Forty times a year we need a housing that holds the wheel bearings of a small hospital robot, so that the gearmotor behind carries no wheel load. It mounts on a flat face, the datum, with a 44 mm bore and four M4 threads on a 53 mm circle in a 62 mm disc; outboard of that face come a 25 mm coupling up to 17 mm, a 16 mm shaft collar to 20 mm, and two 12 x 28 x 8 mm bearings starting at 20 and 42 mm with a loose spacer between, their inner rings turning with the shaft. The wheel's middle is at 43.5 mm and presses with 245 N, and its hub has a turning cup of 38 mm bore that begins there and has its floor at 56 mm, where hair and dust must be kept out.

Everything is round about one axis, so it is turned from 6061 bar. Nose, bearing seats and groove are cut in one chucking, which keeps the two bearings in line.

- **Mounting:** a 2.5 mm spigot of 43.96 mm centres it, and a 5.5 mm flange of 62 mm takes four screws.
- **Seats:** the outer rings stand still, so they slide into a 28.01 mm bore. They rest on a 2 mm shoulder with a 24 mm hole, and a circlip in a 29.4 mm groove at 50 mm holds them.
- **Coupling room:** a 28 mm bore leaves 1.5 mm round the coupling.
- **Nose:** 36 mm outside, 1 mm clear in the hub's cup. It ends at 54.5 mm, 1.5 mm short of the cup's floor, so the two overlap by 11 mm against hair. Fine dust still gets through a 1 mm gap and would reach the balls of a plain 6001, so both bearings are 6001-2RS: the same size, with a rubber seal on each side.
- **Strength:** beside the flange, 245 N x 38 mm on a 36/28 mm tube (2,900 mm³) is about 3 MPa. Wall thickness is set by the groove, which leaves 3.3 mm.

CAD program (CadQuery, mm):

```python
"""Bearing housing. z = 0 is its seat on the pod, the part whose flat face is the datum; z runs outboard."""

import cadquery as cq

RAIL_X = 155
POD_T = 23
POD_D = 62
POD_FLOOR = 5
POD_ROOM = 44
POD_IN, POD_OUT = RAIL_X - POD_T / 2, RAIL_X + POD_T / 2
COUPLING_HUB = 11
COUPLING_GAP = 12
COUPLING_AT, COUPLING_L = POD_IN + POD_FLOOR + 1, 2 * COUPLING_HUB + COUPLING_GAP
WHEEL_BEARING = (12, 28, 8)  # 6001-2RS, sealed against fine dust
HOUSING_FIT = WHEEL_BEARING[1] + 0.01
SHAFT_COLLAR = 3
SPACER_L = 14
BEARING_AT = [COUPLING_AT + COUPLING_L + SHAFT_COLLAR + k * (WHEEL_BEARING[2] + SPACER_L) for k in (0, 1)]
HOUSING_SPIGOT, HOUSING_FLANGE, HOUSING_NOSE, HOUSING_BORE, HOUSING_L, HOUSING_PCD = 2.5, 5.5, 36, 24, 54.5, 53
HOUSING_PILOT, HOUSING_SEAT, HOUSING_CLIP = POD_ROOM - 0.04, BEARING_AT[0] - POD_OUT, BEARING_AT[1] + WHEEL_BEARING[2] - POD_OUT
HOUSING_ROOM, HOUSING_SHOULDER = 28, 2  # round the coupling
HOUSING_GROOVE = (29.4, 1.3)  # DIN 472
CLEAR = {3: 3.4, 4: 4.5, 5: 5.5, 6: 6.6}
LEAD_IN = 0.5  # chamfers of shafts and bores


def lead_in(d, z, way, side=1, size=LEAD_IN):
    """A chamfer in a half section (diameter, z), from the end face at z to a shaft (side 1) or bore (-1) that runs on that way."""
    return [(d - 2 * side * size, z), (d, z + way * size)]


bore, (groove, width), room = HOUSING_FIT, HOUSING_GROOVE, HOUSING_SEAT - HOUSING_SHOULDER
section = [
    *lead_in(HOUSING_ROOM, -HOUSING_SPIGOT, 1, -1)[::-1],
    *lead_in(HOUSING_PILOT, -HOUSING_SPIGOT, 1),
    (HOUSING_PILOT, 0),
    (POD_D, 0),
    (POD_D, HOUSING_FLANGE),
    (HOUSING_NOSE, HOUSING_FLANGE),
    *lead_in(HOUSING_NOSE, HOUSING_L, -1)[::-1],
    *lead_in(bore, HOUSING_L, -1, -1),
    (bore, HOUSING_CLIP + width),
    (groove, HOUSING_CLIP + width),
    (groove, HOUSING_CLIP),
    (bore, HOUSING_CLIP),
    (bore, HOUSING_SEAT),
    (HOUSING_BORE, HOUSING_SEAT),
    (HOUSING_BORE, room),
    (HOUSING_ROOM, room),
]

result = (
    cq.Workplane("XZ")
    .polyline([(d / 2, z) for d, z in section])
    .close()
    .revolve(360, (0, 0), (0, 1))
    .copyWorkplane(cq.Workplane("XY"))
    .polarArray(HOUSING_PCD / 2, 45, 360, 4)
    .circle(CLEAR[4] / 2)
    .cutThruAll()
)
```
